Eighty times a year, the closed end of a rubber bellows in a robot arm needs a plug. The bellows ends in a neck of 11 mm bore and 4.5 mm length, 1 mm of rubber under 0.5 mm of knit, and works at 6 bar. A steel ring of 13.6 mm bore is crimped round the neck from 0.5 to 4 mm behind its end. The end of the neck stands on a metal floor 4 mm thick with a 3.4 mm hole, and the plug must hold the bellows down on it. Nothing may leak, and there is free room inside the bellows beyond the neck.

The air pushes on the plug with only 102 mm² × 0.6 MPa = 61 N, so sealing decides the shape. I turn it from 6061 bar at 11.4 mm, which stretches the neck by 0.4 mm. A groove 0.4 mm deep and 1.6 mm wide lies under the crimped ring, and rubber and knit are pressed into it, so the neck can't slide off.

An M3 thread, 5 mm deep, comes up from the flat end, and an M3 × 8 screw through the 4 mm floor uses 4 mm of it. The drilled hole keeps its full width to 6.5 mm, and the drill's 118° point goes 0.75 mm deeper. With the plug 8.5 mm long, 1.25 mm of solid metal stays between hole and air, and the screw needs no seal. The inner end is chamfered by 1 mm so that it enters the neck without cutting it.

The part in build123d (millimetres):

```python
"""Blind cap."""

from collections import namedtuple
from build123d import *

NECK_D = 16
KNIT_T = 0.5
RUBBER_T = 1
WIDE_BORE = NECK_D - 2 * (KNIT_T + RUBBER_T)
NARROW_BORE = WIDE_BORE - 2 * RUBBER_T
CAP_STRETCH = 0.4
CRIMP_Z = (1.4, 3)
CRIMP_DEPTH = 0.4
DOWN = (Align.CENTER, Align.CENTER, Align.MAX)
COARSE = {2: 0.4, 3: 0.5, 4: 0.7, 5: 0.8, 6: 1, 8: 1.25}
Holes = namedtuple("Holes", "at d depth thread sink ream", defaults=(0, 0, False))  # at: mouths, with z out of the work; thread: its depth


def mouth(x, y, z, out=(0, 0, 1)):
    return Plane(origin=(x, y, z), z_dir=out)


def tapped(at, d, thread):
    return Holes(at, d, thread + 3 * COARSE[d], thread)


def cut_holes(*sets):
    """Cuts sets of holes into the piece that is being built."""
    for holes in sets:
        with Locations(*holes.at):
            if holes.thread:
                Cylinder(holes.d / 2, holes.thread, align=DOWN, mode=Mode.SUBTRACT)
            if holes.depth > holes.thread:
                Cylinder((holes.d - COARSE[holes.d] if holes.thread else holes.d) / 2, holes.depth, align=DOWN, mode=Mode.SUBTRACT)
            if holes.sink:
                Cone(holes.d / 2, holes.sink / 2, (holes.sink - holes.d) / 2, align=DOWN, mode=Mode.SUBTRACT)


def turned(profile, mode=Mode.ADD):
    """Revolves a closed list of (radius, z)."""
    with BuildSketch(Plane.XZ) as section:
        with BuildLine():
            Polyline(*profile, close=True)
        make_face()
    revolve(section.sketch, axis=Axis.Z, mode=mode)


def cap_profile(d, top):
    """The spigot on which rubber and knit are crimped, with its groove."""
    r, (low, high) = d / 2, CRIMP_Z
    return [(r, 0), (r, low), (r - CRIMP_DEPTH, low), (r - CRIMP_DEPTH, high), (r, high), (r, top - 1), (r - 1, top), (0, top)]


BLIND_CAP_D = NARROW_BORE + CAP_STRETCH
BLIND_CAP_PROFILE = [(0, 0), *cap_profile(BLIND_CAP_D, 8.5)]
BLIND_CAP_HOLES = [tapped([mouth(0, 0, 0, (0, 0, -1))], 3, 5)]

with BuildPart() as cap:
    turned(BLIND_CAP_PROFILE)
    cut_holes(*BLIND_CAP_HOLES)

result = cap.part
```
